In the middle of a four-pedal foot controller, a small circuit board needs a seat between the pedals. From the controller's centre, y away from the player:

- The board is 36 × 68 × 1.6 mm, centred at y 21, with holes at y −8 and y 46 on the centre line. M3 × 14 screws come up through the 3 mm base and end in 4 mm lock nuts on the board.
- Its plugs stand 8 mm high, and solder tails stick out below.
- The inner pedals leave a gap of 46 mm.
- Leads arrive from both sides between y 0 and y 36, 8 mm or more above the base, and are plugged in from above.
- A deck covers it 18 mm above the base, back to y 52, with a window 18 mm square at y 36.
- Dust and stray screws must stay away from the solder side.

50 a year.

An open tray answers this best: the board drops in, the leads are plugged from above, and the deck then covers most of it.

Two bosses, 7 mm across and 4 mm high, carry the board. With a 1.4 mm floor, 2.6 mm stay free for the solder tails. The screw passes 3 + 4 + 1.6 mm and the nut's 4 mm, 12.6 of its 14 mm.

Outside, the tray is 42 × 74 mm, so it has 2 mm to each pedal; inside, the board has 1 mm all round. The walls are 2 mm thick and 16 mm high, above the plugs and 2 mm below the deck. From y 0 to y 36 both side walls are cut down to 4 mm, and the leads come straight in over them.

A ledge runs all round inside the walls, 2 mm wide and as high as the bosses, 4 mm, so that the board's edge lies 1 mm over it. The 1 mm gap round the board stops a screw by itself, but dust comes in by the deck's window and behind its back edge, and without the ledge it would fall through to the solder side.

The tray carries no load from the feet. It is printed upright in PETG, without supports.

The part in build123d (millimetres):

```python
"""Centre unit."""

from build123d import *

M3_CLEAR = 3.4
CENTRE_W, CENTRE_FROM, CENTRE_TO, CENTRE_H, CENTRE_WALL, CENTRE_BOSS = 42, -16, 58, 16, 2, 4
CENTRE_LEDGE = 2  # the board's edge lies 1 over it, and keeps dust from the solder side
CENTRE_HOLES = [(0, -8), (0, 46)]
PEDAL_HEADER_YS = (7, 19)
BACK_HEADER_Y = 30
Z = Vector(0, 0, 1)
CUT = Mode.SUBTRACT
UP = (Align.CENTER, Align.CENTER, Align.MIN)


def block(xs, ys, zs, mode=Mode.ADD):
    """A box between two values on each axis."""
    with Locations(tuple(sum(v) / 2 for v in (xs, ys, zs))):
        Box(*(abs(v[1] - v[0]) for v in (xs, ys, zs)), mode=mode)


def boss(d, start, way, length, mode=Mode.ADD):
    """A cylinder from a point along a direction."""
    with Locations(Plane(origin=start, z_dir=way)):
        Cylinder(d / 2, length, align=UP, mode=mode)


def hole(d, start, way, length):
    boss(d, start, way, length, CUT)


def both(v):
    return -v, v


with BuildPart() as tray:
    with BuildSketch():
        with Locations((0, (CENTRE_FROM + CENTRE_TO) / 2)):
            RectangleRounded(CENTRE_W, CENTRE_TO - CENTRE_FROM, 2)
    extrude(amount=CENTRE_H)
    block(both(CENTRE_W / 2 - CENTRE_WALL), (CENTRE_FROM + CENTRE_WALL, CENTRE_TO - CENTRE_WALL), (CENTRE_BOSS, CENTRE_H), CUT)
    rim = CENTRE_WALL + CENTRE_LEDGE
    block(both(CENTRE_W / 2 - rim), (CENTRE_FROM + rim, CENTRE_TO - rim), (1.4, CENTRE_BOSS), CUT)  # room for the solder tails
    block(both(CENTRE_W / 2), (PEDAL_HEADER_YS[0] - 7, BACK_HEADER_Y + 6), (CENTRE_BOSS, CENTRE_H), CUT)  # way of the leads
    for x, y in CENTRE_HOLES:
        boss(7, (x, y, 0), Z, CENTRE_BOSS)
        hole(M3_CLEAR, (x, y, 0), Z, CENTRE_BOSS)

result = tray.part
```
